A 10 mm stepper motor needs a pinion on its hardened 1.0 mm shaft, to drive a 25-tooth wheel of module 0.15, 20 degrees and shift -0.35 at a centre distance of 2.775 mm. The ratio is 12:25. Measured from the shaft's tip toward the motor, the wheel's face runs from -0.05 to 0.75 mm and the motor's bush begins at 1.45 mm. Another wheel crosses 0.35 mm in front of the tip, and the rotor can shift 0.15 mm either way. The shaft is plain and round, and the pinion goes on from the tip. It turns at up to 2,400 rpm in both directions and passes 0.9 mN m. The maker's hobs stop at module 0.3. Plan for 50,000 a year.

With 12 teeth of module 0.15 on a 1 mm shaft, the wall under the teeth is the problem. A profile shift of +0.35 matches the wheel's -0.35 and lifts the root to 0.765 mm radius, which leaves 0.275 mm over the bore.

The load is tiny: 0.9 mN m at 0.9 mm radius is 1 N. A press fit on the plain shaft holds that with no flat or key. The bore is 0.98 mm, reamed, and stretching it to 1.0 mm strains the metal by about 2%, beyond yield. A hardened pinion could crack, so this one stays soft.

It is moulded from 16MnCr5 powder and sintered, as the hobs don't go this fine. Its length is 1.2 mm from the shaft's tip. When the rotor shifts toward the motor, about 0.6 mm of the wheel's 0.8 mm face stays in mesh, and 0.1 mm is left to the bush. A 0.1 mm countersink on the motor side starts it straight on the shaft.

The part in FreeCAD (millimetres):

```python
"""Motor pinion. The shaft's tip lies at z = 7.35, and z runs toward the motor."""

import math
import FreeCAD as App
import Part
from FreeCAD import Vector

FINE_M, LAST_M, PRESSURE_ANGLE = 0.15, 0.2, 20  # finer than the hobs go, so the gears are moulded from powder
STAGES = [(FINE_M, 12, 25, 0.35, -0.35), (FINE_M, 9, 34, 0.45, -0.45), (FINE_M, 12, 35, 0.35, -0.35), (FINE_M, 11, 38, 0.4, -0.4), (LAST_M, 10, 26, 0.35, 0.05)]
ADDENDUM, DEDENDUM, TIP_LAND = 1.0, 1.25, 0.4  # in modules; a tip is cut back until it is this wide
BACKLASH = 0.03
MOTOR_PINION = (7.35, 8.55)
PIN_LEAD = 0.1
GRIP = 0.02
ROTOR_D = 1.0


def polar(r, degrees):
    return Vector(r * math.cos(math.radians(degrees)), r * math.sin(math.radians(degrees)), 0)


MOTOR_PINION_BORE = ROTOR_D - GRIP


def involute(angle):
    return math.tan(angle) - angle


def half_tooth(module, teeth, shift, radius, thinned=0.0):
    """Half the angle, in radians, that a spur tooth spans at this radius."""
    alpha, pitch_r = math.radians(PRESSURE_ANGLE), module * teeth / 2
    thick = module * (math.pi / 2 + 2 * shift * math.tan(alpha)) - thinned
    return thick / (2 * pitch_r) + involute(alpha) - involute(math.acos(min(1, pitch_r * math.cos(alpha) / radius)))


def tip_radius(module, teeth, shift, thinned):
    radius = module * (teeth / 2 + shift + ADDENDUM)
    while 2 * radius * half_tooth(module, teeth, shift, radius, thinned) < TIP_LAND * module:
        radius -= module / 100
    return radius


def foot_radius(module, teeth, shift, thinned, root_r, base_r):
    """Where the flanks run into a fully rounded root: the circle that touches both of them and the root circle."""
    round_r = 0
    for _ in range(20):
        centre_r = root_r + round_r
        unwound = math.sqrt(max(centre_r ** 2 - base_r ** 2, 0))
        if unwound > round_r:
            round_r = base_r * (math.pi / teeth - half_tooth(module, teeth, shift, centre_r, thinned))
        else:
            round_r = centre_r * math.sin(math.pi / teeth - half_tooth(module, teeth, shift, base_r, thinned))
    return math.hypot(base_r, unwound - round_r) if unwound > round_r else math.sqrt(centre_r ** 2 - round_r ** 2)


def spur_outline(module, teeth, shift, thinned=BACKLASH / 2):
    """Involute teeth with round roots; the first tooth points along +x."""
    base_r, root_r = module * teeth / 2 * math.cos(math.radians(PRESSURE_ANGLE)), module * (teeth / 2 + shift - DEDENDUM)
    tip_r, foot_r = tip_radius(module, teeth, shift, thinned), foot_radius(module, teeth, shift, thinned, root_r, base_r)
    radial = base_r - foot_r > module / 10
    start_r = base_r if radial else foot_r
    flank = [(r, math.degrees(half_tooth(module, teeth, shift, r, thinned))) for r in (start_r, (start_r + tip_r) / 2, tip_r)]
    foot, step, edges = flank[0][1], 360 / teeth, []
    for at in (k * step for k in range(teeth)):
        rise, fall = [polar(r, at - half) for r, half in flank], [polar(r, at + half) for r, half in flank]
        if radial:
            edges.append(Part.LineSegment(polar(foot_r, at - foot), rise[0]).toShape())
        edges.append(Part.Arc(*rise).toShape())
        edges.append(Part.LineSegment(rise[2], fall[2]).toShape())
        edges.append(Part.Arc(fall[2], fall[1], fall[0]).toShape())
        if radial:
            edges.append(Part.LineSegment(fall[0], polar(foot_r, at + foot)).toShape())
        edges.append(Part.Arc(polar(foot_r, at + foot), polar(root_r, at + step / 2), polar(foot_r, at + step - foot)).toShape())
    return Part.Face(Part.Wire(edges))


def pinion_outline(stage):
    module, teeth, _, shift, _ = STAGES[stage]
    return spur_outline(module, teeth, shift)


bottom, top = Vector(0, 0, MOTOR_PINION[0]), Vector(0, 0, MOTOR_PINION[1])
pinion = pinion_outline(0).translated(bottom).extrude(top - bottom)

bore = Part.makeCylinder(MOTOR_PINION_BORE / 2, MOTOR_PINION[1] - MOTOR_PINION[0], bottom)
sink_r = MOTOR_PINION_BORE / 2 + PIN_LEAD
countersink = Part.makeCone(sink_r, 0, sink_r, top, Vector(0, 0, -1))

result = pinion.cut(bore).cut(countersink)
Part.show(result)
```
